Behind the seven slats of a garden chair's back, a rail must gather the push of a leaning sitter and hand it to two arm rails whose inner faces are 620 mm apart. Taking the middle of the centre slat's rear face as datum, the slats' rear faces touch a 1,019 mm radius, each turned 4.3 degrees and fanned 1.9 degrees from the next about points on that radius 326 mm below, and are 80 mm wide and 19 mm thick here; at each end an M6 bolt enters 37 mm, 26 mm ahead of the datum, into a 10 × 14 cross dowel 30 mm in, and a 10 mm peg, 12 mm ahead, stands out 11 mm and is sunk 19. At worst 823 N presses rearward at the middle and each end is pulled with 592 N; 400 a year, outdoors.

All the push may come through one slat, so I size the middle first: 823 × 0.62 / 4 = 128 N m. A teak section 28 high and 33 deep sees 25 MPa. Even if the 9.5 plug hole ran right through, it would see 38.

The front has a flat for each slat, so flat boards form the hollow. The back is one arc. The ends are about 45 deep, which makes room for peg and bolt side by side. Each peg takes half the push, 412 N, in shear at 5.2 MPa. The 592 N pulls along the peg, which is dry in the arm rail, so the bolt must hold it: beside the bolt hole the cross dowel bears on 7.5 × 10 mm of wood, along the grain, with 7.9 MPa, and teak stands over 40.

The outline is routed from both faces with the grain along the chord, and a jig guides the drilling. Each slat gets glue and a screw, and the outer ones, next to the arms, get two. The screws are sunk under plugs. The cross dowel holes open downward, so rain can't stand in them.

The part in FreeCAD (millimetres):

```python
"""Middle rail: x runs across the chair, y forward and z up the back; the brief's datum is at y = -45."""

import FreeCAD as App
import Part
from FreeCAD import Vector
from math import cos, radians, sin, tan

EASE = 2
SEAT_HALF, STRINGER_T = 270, 25
LEG_T = 30
HOUSING = 7
LAP = 8  # how deep each arm rail is let into the leg that carries it
LEG_OUT = SEAT_HALF + STRINGER_T - HOUSING + LEG_T
RAIL_IN = LEG_OUT - LAP
BACK_FACE, HOLLOW_R = -26, 1000
BACK_T, BACK_SLAT_W, BACK_TAPER = 19, 70, 0.9  # the taper of each edge, in degrees
PAIRS, BACK_TURN, BACK_FAN = 3, 4.3, 1.9  # slats each side of the centre one; degrees from slat to slat round the hollow, and across the fan
RAIL_H = 28
MIDDLE_RAIL = dict(height=326, half=RAIL_IN, rear=-78, end=-45)  # rear, end: depth of the rear edge in the middle and at the ends
MIDDLE_PEG_DEPTH = -33
SECOND_SCREW_IN = 24  # the outer slats, next to the arms, have two screws in the middle rail
FLAT_OVERRUN = 2  # a slat's flat on a rail runs on into the next gap
BOLT_HOLE = 6.5
ARM_BOLT_DEPTH = -19
RAIL_BOLT_BORE = 41
BARREL_L = 14
BARREL_IN = 30
BARREL_HOLE = 10.1
SCREW_HEAD_D = 8
HEAD_HOLE = 8.1
SCREW_HOLE = 4.5
SCREW_L = 40
BACK_BITE = 15
DOWEL_L = 30
DOWEL_OUT = 11
DOWEL_ROOM = 1
PEG_D = 10  # a dowel, glued into this rail and dry in the arm rail
PLUG_D = 9.5  # cut from face grain, tapped home in glue, and sanded level
PLUG_L = 5


def back_slat_half(height):
    return BACK_SLAT_W / 2 + height * tan(radians(BACK_TAPER))


def on_rail(k, height, across):
    """The point of a back rail's outline that lies behind slat k, so far out from the slat's middle."""
    turn = radians(k * BACK_TURN)
    out = height * tan(radians(k * BACK_FAN)) + across
    r = HOLLOW_R + BACK_T
    return Vector(
        out * cos(turn) + r * sin(turn),
        BACK_FACE + HOLLOW_R + out * sin(turn) - r * cos(turn),
        0,
    )


DOWEL_BORE = DOWEL_L - DOWEL_OUT + DOWEL_ROOM
MIDDLE_SPOTS = [(k, 0) for k in range(-PAIRS, PAIRS + 1)]  # (slat, how far from its middle)
MIDDLE_SPOTS += [(-PAIRS, SECOND_SCREW_IN), (PAIRS, -SECOND_SCREW_IN)]
SINK_RIM = (HEAD_HOLE - SCREW_HEAD_D) / 2  # from a screw's head up to where its countersink begins


def rail_outline(height, half, rear, end):
    """A back rail: an arc behind, and in front a flat for each slat."""
    flats = [on_rail(k, height, FLAT_OVERRUN + way * back_slat_half(height)) for k in range(PAIRS + 1) for way in (-1, 1)]
    last = flats[-1] - flats[-2]
    flats[-1] = flats[-1] + last * ((half - flats[-1].x) / last.x)
    front = [Vector(-p.x, p.y, 0) for p in flats[:0:-1]] + flats[1:]
    right, left = Vector(half, end, 0), Vector(-half, end, 0)
    arc = Part.Arc(right, Vector(0, rear, 0), left).toShape()
    return Part.Face(Part.Wire([arc] + Part.makePolygon([left] + front + [right]).Edges))


def screw_bores(spots, height, half, rear, end):
    """The stepped bores for a back rail's screws and their plugs, square to its rear edge."""
    radius = (half**2 + (end - rear) ** 2) / (2 * (end - rear))
    centre, up = Vector(0, rear + radius, 0), Vector(0, 0, 1)
    bores = []
    for k, across in spots:
        joint = on_rail(k, height, across)
        reach = (joint - centre).Length
        way = (joint - centre) * (1 / reach)
        head = radius - reach - (SCREW_L - BACK_BITE)
        sink = head - SINK_RIM
        mouth = centre + way * radius
        profile = [
            (0, 0),
            (PLUG_D / 2, 0),
            (PLUG_D / 2, -PLUG_L),
            (HEAD_HOLE / 2, -PLUG_L),
            (HEAD_HOLE / 2, -sink),
            (SCREW_HOLE / 2, -sink - (HEAD_HOLE - SCREW_HOLE) / 2),
            (SCREW_HOLE / 2, -head - SCREW_L),
            (0, -head - SCREW_L),
            (0, 0),
        ]
        wire = Part.makePolygon([mouth + up * r + way * d for r, d in profile])
        bores.append(Part.Face(wire).revolve(mouth, way, 360))
    return bores


rail = rail_outline(**MIDDLE_RAIL).extrude(Vector(0, 0, RAIL_H))
rail = rail.translated(Vector(0, 0, -RAIL_H / 2))
rail = rail.makeFillet(EASE, [e for e in rail.Edges if isinstance(e.Curve, Part.Circle)])

for bore in screw_bores(MIDDLE_SPOTS, **MIDDLE_RAIL):
    rail = rail.cut(bore)

# bolt, barrel and peg at each end
bolt = Part.makeCylinder(BOLT_HOLE / 2, RAIL_BOLT_BORE, Vector(RAIL_IN, ARM_BOLT_DEPTH, 0), Vector(-1, 0, 0))
peg = Part.makeCylinder(PEG_D / 2, DOWEL_BORE, Vector(RAIL_IN, MIDDLE_PEG_DEPTH, 0), Vector(-1, 0, 0))
barrel = Part.makeCylinder(
    BARREL_HOLE / 2,
    (RAIL_H + BARREL_L) / 2,
    Vector(RAIL_IN - BARREL_IN, ARM_BOLT_DEPTH, -RAIL_H / 2),
)
for bore in (bolt, barrel, peg):
    rail = rail.cut(bore).cut(bore.mirror(Vector(0, 0, 0), Vector(1, 0, 0)))

result = rail
Part.show(result)
```
